- Holds an upright propeller motor at the end of a drone's arm. 120 a year.
- Datum: motor axis, at the motor's mounting face; the arm lies towards -x.
- Motor: four M3 threads, right through its 5 thick foot, on a 25 circle at 45° to the arm; foot 33 across, body 60 across. A shaft retainer 5.6 across needs room at the centre. The motor is open and cools through its base.
- Arm end: a plastic nose begins at x = -31.5. Its pocket, 16.3 wide and 4.3 high, takes this part as far as x = -78 and is bonded to it; the arm's tube begins at x = -46.5, 23 wide inside. Three 2.4 wires lie on the part, inside the nose.
- Load: 30 N thrust along the axis, up to 0.75 N m torque about it, vibration.
- Outdoors in rain.

Thrust bends the tongue most at the tube's mouth, if the plastic in front of it gives no help: 30 × 46.5 = 1395 N mm. A tongue 16 mm wide and 4 mm thick has 42.7 mm³, so it sees 33 MPa. The motor's torque bends it sideways, where it has 170.7 mm³, and adds 750 / 170.7 = 4.4 MPa. 7075 leaves ample margin for vibration. The tongue runs to x = -78, so 31.5 mm of it lies inside the tube and the plastic only packs it. Fillets of 3.5 mm ease its root.

The disc is 58 mm across. Three curved slots, 8 mm wide on a 21 mm radius, let air into the motor just outside its foot. The tongue's side has none, since the load passes there.

Screw heads sink 1 mm into the underside, so an M3 x 8 fills the whole 5 mm thread. The outline and the sunk holes are milled from plate in two set-ups.

CAD program (CadQuery, mm):

```python
"""Motor plate. Its origin is on the motor's axis at the plate's underside, 4 below the motor's mounting face."""

import math
import cadquery as cq

MOTOR_PCD = 25
PLATE_T = 4
PLATE_D = 58
PLATE_BORE = 11
PLATE_SINK = 1
SINK_D = 6.5
TONGUE_W, TONGUE_L = 16, 78
CLEAR = {2: 2.4, 2.2: 2.6, 2.9: 3.3, 3: 3.4, 4: 4.5, 5: 5.5}  # clearance holes


def polar(r, angle, across=0):
    a = math.radians(angle)
    return r * math.cos(a) - across * math.sin(a), r * math.sin(a) + across * math.cos(a)


def motor_screws():
    return [polar(MOTOR_PCD / 2, 45 + 90 * k) for k in range(4)]


def arc_slot(r, start, end, width):
    mid = (start + end) / 2
    outer, inner = r + width / 2, r - width / 2
    return (
        cq.Workplane("XY")
        .moveTo(*polar(outer, start))
        .threePointArc(polar(outer, mid), polar(outer, end))
        .threePointArc(polar(r, end, width / 2), polar(inner, end))
        .threePointArc(polar(inner, mid), polar(inner, start))
        .threePointArc(polar(r, start, -width / 2), polar(outer, start))
        .close()
        .extrude(PLATE_T)
    )


d = PLATE_D

tongue = cq.Workplane("XY").center(-TONGUE_L / 2, 0).rect(TONGUE_L, TONGUE_W).extrude(PLATE_T)
plate = cq.Workplane("XY").circle(d / 2).extrude(PLATE_T).union(tongue)
plate = (
    plate.edges("|Z")
    .edges(cq.selectors.BoxSelector((-d / 2, -TONGUE_W, -1), (0, TONGUE_W, PLATE_T + 1)))
    .fillet(3.5)
)
plate = plate.faces("<X").edges("|Z").chamfer(1)

plate = plate.cut(cq.Workplane("XY").circle(PLATE_BORE / 2).extrude(PLATE_T))
for bearing in (0, 90, 270):
    plate = plate.cut(arc_slot(21, bearing - 28, bearing + 28, 8))  # cooling air

screws = cq.Workplane("XY").pushPoints(motor_screws())
plate = plate.cut(screws.circle(CLEAR[3] / 2).extrude(PLATE_T))
plate = plate.cut(screws.circle(SINK_D / 2).extrude(PLATE_SINK))

result = plate
```
